Two of these join the hull of a twin-screw crawler to the arms that hold its screws, so 200 are needed a year. Taking the middle of the face that lies on the hull as datum, the hull has M5 threads on the centre line at ±60 and ±122 mm and ends at 178 mm astern, and each arm, from 263 mm outwards, offers a pocket 22.1 wide and 7.5 deep with 4.5 mm corners that ends at 305.3, with M4 threads at 271 and 293, 6 mm either side of the line. The screw turns 107 mm below the datum face with a radius of 87, and 310 N of a 500 N recovery pull can act along its axis on one arm, though the stiff drum ties both arms together; a 15 N sonar frame must also find fixings here, in water and silt.

The piece is a beam that must stay thin: 107 - 87 leaves 20 mm above the blades. I take 10 mm, which keeps 10 mm free for stones and weed. It is milled from 6061 bar, 26 mm wide and 610 long.

The ends are tongues, 22 wide and 7.5 thick, that fill the arms' pockets. The worst section is at the inner M4 holes. There 310 N at 103 mm gives 31.9 N m on about 106 mm³, or 301 MPa if the arm stood alone. That is above the yield of about 275 MPa. The drum takes part of the bending, so a proof pull has to decide.

The M5 heads sink 5.5 mm into the underside, out of the blades' way, and bear on 4.5 mm of metal. Between these screws the hull stiffens the rail, so pockets 7.5 mm deep lighten it from above. Eight spare M4 threads, at ±185 and ±229 mm, are meant for the sonar frame. At 181 mm astern two of them would be too near the hull: they would lie 3 mm from its stern face, and an M4 cap head needs 3.5 mm. At 185 mm they lie 7 mm from it, which leaves 3.5 mm beside the head.

The part in FreeCAD (millimetres):

```python
"""Rail. Its origin is the middle of the face that lies on the hull; that face looks along +x, and +z points astern."""

import FreeCAD as App
import Part
from FreeCAD import Vector

ENDS = (-1, 1)  # front, rear
BARREL_HALF = 118
CONE_L = 204
DRUM_HALF = BARREL_HALF + CONE_L
ARM_W = 26
ARM_END_Z = -59
RAIL_T, TONGUE_W, TONGUE_T, TONGUE_END_Z = 10, 22, 7.5, -17
RAIL_HALF = DRUM_HALF + TONGUE_END_Z
LAP_SCREWS = [(w, z) for w in (-6, 6) for z in (-51, -29)]
RAIL_SCREWS = (-122, -60, 60, 122)
RAIL_POCKET_W, RAIL_POCKET_DEPTH, RAIL_LAND = 19, 7.5, 15
RAIL_SPARE_HOLES = [(w, e * z) for w in (-7, 7) for e in ENDS for z in (185, 229)]
EDGE_BREAK = 0.6
CLEARANCE = {4: 4.5, 5: 5.5}

LAP_SPOT_D, LAP_SPOT, RAIL_COUNTERBORE_D, RAIL_COUNTERBORE = 8, 0.5, 10, 5.5
TONGUE_BLEND = 1.9  # the tongue's roots are round
RAIL_LAP_SEATS = [(w, e * (DRUM_HALF + z)) for e in ENDS for w, z in LAP_SCREWS]
RAIL_SEATS = [(0, z) for z in RAIL_SCREWS]


def rounded_bar(thickness, width, length, radius, z=0):
    """A bar under the hull face, centred on z, with round corners."""
    bar = Part.makeBox(thickness, width, length, Vector(-thickness, -width / 2, z - length / 2))
    return bar.makeFillet(radius, [e for e in bar.Edges if e.BoundBox.XLength > thickness / 2])


def bores(points, d, start, end):
    """Cylinders along x, from start to end, at places (y, z)."""
    return [Part.makeCylinder(d / 2, end - start, Vector(start, y, z), Vector(1, 0, 0)) for y, z in points]


def rail_tongues():
    half = DRUM_HALF + ARM_END_Z - TONGUE_BLEND
    tongues = rounded_bar(RAIL_T, TONGUE_W, 2 * RAIL_HALF, 4.5)
    tongues = tongues.fuse(Part.makeBox(RAIL_T, ARM_W, 2 * half, Vector(-RAIL_T, -ARM_W / 2, -half))).removeSplitter()
    roots = [e for e in tongues.Edges
             if e.BoundBox.XLength > RAIL_T / 2
             and abs(e.CenterOfMass.y) < ARM_W / 2 - 1
             and abs(e.CenterOfMass.z) < DRUM_HALF + ARM_END_Z]
    return tongues.makeFillet(TONGUE_BLEND - 0.1, roots)


def rail_pockets():
    """They lighten the rail where the hull stiffens it"""
    return [rounded_bar(RAIL_POCKET_DEPTH, RAIL_POCKET_W, far - near - RAIL_LAND, 6.5, (near + far) / 2)
            for near, far in zip(RAIL_SCREWS, RAIL_SCREWS[1:])]


# The tongues are thinner than the rail between them
underside_half = DRUM_HALF + ARM_END_Z - 0.1
lap_l = RAIL_HALF - underside_half + 1
laps = [Part.makeBox(RAIL_T, ARM_W + 2, lap_l, Vector(-TONGUE_T - RAIL_T, -ARM_W / 2 - 1, z))
        for z in (-underside_half - lap_l, underside_half)]
rail = rail_tongues().cut(laps)
rail = rail.makeChamfer(EDGE_BREAK, [e for e in rail.Edges if e.Length > RAIL_HALF])

rail = rail.cut(rail_pockets())
rail = rail.cut(
    bores(RAIL_LAP_SEATS, LAP_SPOT_D, -LAP_SPOT, 1)
    + bores(RAIL_SEATS, RAIL_COUNTERBORE_D, -RAIL_T - 1, RAIL_COUNTERBORE - RAIL_T)
)
rail = rail.cut(
    bores(RAIL_LAP_SEATS, CLEARANCE[4], -RAIL_T - 1, 1)
    + bores(RAIL_SPARE_HOLES, 4, -RAIL_T - 1, 1)
    + bores(RAIL_SEATS, CLEARANCE[5], -RAIL_T - 1, 1)
)

result = rail
Part.show(result)
```
